An operator shifts a wafer with a lever whose lower ball moves the stage. For fine setting the lever's own pivot must rock slightly. Design the sleeve that carries this pivot.

Zero is the centre of a large spherical bearing, about which the sleeve rocks. Its ball has a 35 mm bore and is 25 mm wide; its fixed race is 55 mm across and 20 mm wide.
- The lever's bearing, 16 mm outside and 5 mm wide, sits centred 22.6 mm up.
- A 6 mm rod enters from the left at 20.6 mm, runs out to 75 mm and rises through a 28 mm hole in the deck, 93 mm up, to a knob at 140 mm.
- From below, a 12 mm cup round the lever's ball reaches 1.6 mm up and shifts ±5 mm both ways.

The lever's ball, 1.4 mm below zero, needs ±0.1 mm. The sleeve's tilt must stop before the rod touches the deck. A hand pushes the knob with 10 N. 120 a year.

Both bearings must share one axis, so the sleeve is turned, from stainless steel 303. It cuts easily, holds press fits and needs no coating.

- **Lower end:** 35.02 mm across, pressed into the large ball over its full 25 mm.
- **Bore:** 28 mm. The cup's edge reaches 6 + 5 × √2 = 13.1 mm out, inside the 14 mm radius; only past 4.1° of tilt in a corner of its travel could it touch, at the sleeve's lower edge.
- **Flange:** 52 mm across, with its underside 12.5 mm up. It meets the race's top, 10 mm up, after 5.4° of tilt. With the stage in mid-travel, the lever's ball has then moved 1.4 × sin 5.4° = 0.13 mm, enough for the 0.1 mm asked. Away from the middle the 24 mm lever leans and its ball rises: at 5 mm one way it lies √(24² − 5²) − 22.6 = 0.87 mm below zero and moves only 0.08 mm, and in a corner at most 0.03 mm, which misses the need. The full ±0.1 mm is there only within 3 mm of the middle, so the wafer must be laid on the stage within 3 mm of its true place. The rod has moved about 9 mm at the deck, where its hole allows 11 mm. A 10 N push at the knob loads the flange with about 10 × 140 / 27 = 52 N.
- **Top:** a 15.98 mm seat takes the lever's bearing, on a shoulder 20.1 mm up.
- **Side hole:** 6.05 mm wide and 11 mm deep. The rod is glued in, and 2 mm of wall remains to the bearing's seat.

The model, in build123d:

```python
"""Fine sleeve."""

from functools import cache
from math import dist
from build123d import *

ADD, CUT = Mode.ADD, Mode.SUBTRACT
UP, DOWN, RIGHT, LEFT, BACK, FRONT = (0, 0, 1), (0, 0, -1), (1, 0, 0), (-1, 0, 0), (0, 1, 0), (0, -1, 0)
TURN = {UP: Rot(0, 0, 0), DOWN: Rot(180, 0, 0), RIGHT: Rot(0, 90, 0), LEFT: Rot(0, -90, 0), BACK: Rot(-90, 0, 0), FRONT: Rot(90, 0, 0)}
STANDING = (Align.CENTER, Align.CENTER, Align.MIN)


def aim(points, way=UP, frames=(Location(),)):
    """Places at the points of each frame, their z axes along the way."""
    return [frame * Pos(*p) * TURN[way] for frame in frames for p in points]


PRESS = 0.02
GRIP_BALL_Z = 740
GRIP_SHORT = 24
FINE_SHORT = 1.4
GRIP_PIVOT_Z, FINE_PIVOT_Z = GRIP_BALL_Z + GRIP_SHORT, GRIP_BALL_Z + FINE_SHORT
STICK_Z = GRIP_PIVOT_Z - 2


def outline(points, plane=Plane.XY):
    """A sketch through the corners (u, v) or (u, v, radius)."""
    with BuildSketch(plane) as sketch:
        with BuildLine():
            Polyline(*[p[:2] for p in points], close=True)
        make_face()
        for r in sorted({p[2] for p in points if len(p) > 2 and p[2]}):
            fillet([v for v in sketch.vertices() if any(p[2:] == (r,) and dist(p[:2], (v.X, v.Y)) < 1e-4 for p in points)], r)
    return sketch.sketch


def rods(d, length, points, way=UP, mode=ADD):
    with Locations(*aim(points, way)):
        Cylinder(d / 2, length, align=STANDING, mode=mode)


def turned(profile, mode=ADD):
    """A profile of (radius, z) revolved about z."""
    revolve(outline(profile, Plane.XZ), Axis.Z, mode=mode)


def drill(d, depth, points, way=DOWN):
    rods(d, depth, points, way, CUT)


@cache
def make_fine_sleeve():
    """It rocks about z = 0, just over the grip's ball, and carries the grip's pivot; its flange stops on the race before the stick meets the deck."""
    with BuildPart() as p:
        pivot = GRIP_PIVOT_Z - FINE_PIVOT_Z
        turned([(14, -12.5), (17.51, -12.5), (17.51, 12.5), (26, 12.5), (26, 15.5), (21, 15.5, 0.5), (21, pivot + 4), (8 - PRESS / 2, pivot + 4), (8 - PRESS / 2, pivot - 2.5), (7.2, pivot - 2.5), (8, 15), (14, 13)])
        drill(6.05, 11, [(-21, 0, STICK_Z - FINE_PIVOT_Z)], RIGHT)
    return p.part


result = make_fine_sleeve()
```
